- Job: end stop for a welding robot's turn axis. It guides a sliding finger and takes its blow.
- Datum: turn axis and floor; x forward, y left, z up.
- Seat: flat pad at z 140, from x −268 to −229 and y ±101. It has clearance holes for M10 at x −246, y ±74, and slip holes for 12 mm dowels at x −246, y ±50, all reached from below.
- Finger: 46 wide, 48 high, from x −276 to −233, on a 25 mm rod along y at x −254.5, z 177. Buffer tubes 35 across reach 60 either side of its middle. It slides ±24; its toe points at the turn axis.
- Load along y: 9 kN from the drive, 40 kN in a crash.
- The head's dog sweeps radius 229 at the finger's height.
- A 6 mm gauge pin must pass toward the axis at y 0, z 207.
- Shop floor, spatter. 1,500 a year.

The block must turn 40 kN from a buffer into the base, so I mill it from one bar of C45, 196 wide and 74 high. Its front face stands at x −232, 3 mm clear of the dog.

A slot 168 long lets the buffers travel exactly 24 each way: 84 − 60. It is 48.4 high, so the finger has 0.2 above and below and can't roll on its rod. That leaves end walls 14 thick, tied together by a 19 mm back and by 12.8 mm above and below. One reamed hole through both ends carries the rod, and an M6 set screw from the front locks it.

The dowels take the shear: 40,000 / (2 × 85) = 235 MPa beside their M6 pull threads, fine for hardened pins. Their holes are 0.02 under size, so they stay in the block. The M10 threads run through the slot's floor and hold over about 12 mm. The rear corners are cut back, and the top edge is rounded by 3.

The model, in CadQuery:

```python
"""Stop block."""

import cadquery as cq

STOP_Z, STOP_X, STOP_W, STOP_H, STOP_BACK_W, STOP_FLANK, STOP_EDGE = 140, (-296, -232), 196, 74, 124, 12, 3
STOP_CORNER_R = 4
STOP_SCREWS = [(-246, -74), (-246, 74)]
STOP_DOWELS = [(-246, -50), (-246, 50)]
STOP_DOWEL_D = 12
FINGER_Z = 177
FINGER_H = 48
FINGER_X = (-276, -233)
FINGER_TRAVEL = 24
FINGER_ROD = 25
FINGER_BUSH = (FINGER_ROD, 28, 40)
TURN_BUFFER_L = 40
SLOT_R = 6.5
TURN_ZERO = (0, 207)

ROD_SCREW_L, DOWEL_PRESS = 10, 0.02  # the block's dowel holes are P7, and keep the dowels from dropping out
FINGER_ROD_AT = (STOP_X[1] - ROD_SCREW_L - FINGER_ROD / 2, FINGER_Z)
ROD_SCREW = (STOP_W / 2 - 8, FINGER_Z)
BUFFER_Y = FINGER_BUSH[2] / 2
SLOT_Y, FINGER_FOOT = BUFFER_Y + TURN_BUFFER_L + FINGER_TRAVEL, FINGER_Z - FINGER_H / 2
# centres of the rounded corners
STOP_SIDE = [
    (STOP_X[0] + STOP_CORNER_R, -STOP_BACK_W / 2),
    (STOP_X[0] + STOP_FLANK + 2, STOP_CORNER_R - STOP_W / 2),
    (STOP_X[1] - STOP_CORNER_R, STOP_CORNER_R - STOP_W / 2),
]
STOP_BLOCK = STOP_SIDE + [(x, -y) for x, y in STOP_SIDE[::-1]]


def make_stop_block():
    bottom = cq.Workplane("XY", origin=(0, 0, STOP_Z))
    front = cq.Workplane("YZ", origin=(STOP_X[1], 0, 0))

    block = (
        bottom.polyline(STOP_BLOCK).close()
        .offset2D(STOP_CORNER_R, "arc")
        .extrude(STOP_H)
        .faces(">Z").edges().fillet(STOP_EDGE)
    )

    # Bolts
    block = block.cut(bottom.pushPoints(STOP_SCREWS).circle(10 / 2).extrude(15))

    # Dowel holes
    block = block.cut(
        bottom.pushPoints(STOP_DOWELS)
        .circle((STOP_DOWEL_D - DOWEL_PRESS) / 2)
        .extrude(FINGER_FOOT + 1 - STOP_Z)
    )

    # Finger slot
    block = block.cut(
        front.center(0, FINGER_Z)
        .rect(2 * SLOT_Y, FINGER_H + 2 * 0.2)
        .extrude(FINGER_X[0] - 1 - STOP_X[1])
        .edges("|X").fillet(SLOT_R)
    )

    # Rod screw
    block = block.cut(front.pushPoints([ROD_SCREW]).circle(6 / 2).extrude(-13))

    # Turn zeroing hole
    block = block.cut(
        front.pushPoints([TURN_ZERO]).circle(6 / 2).extrude(STOP_X[0] - 0.5 - STOP_X[1])
    )

    # Rod hole
    return block.cut(
        cq.Workplane("XZ")
        .pushPoints([FINGER_ROD_AT])
        .circle(FINGER_ROD / 2)
        .extrude(STOP_W / 2 + 1, both=True)
    )


result = make_stop_block()
```
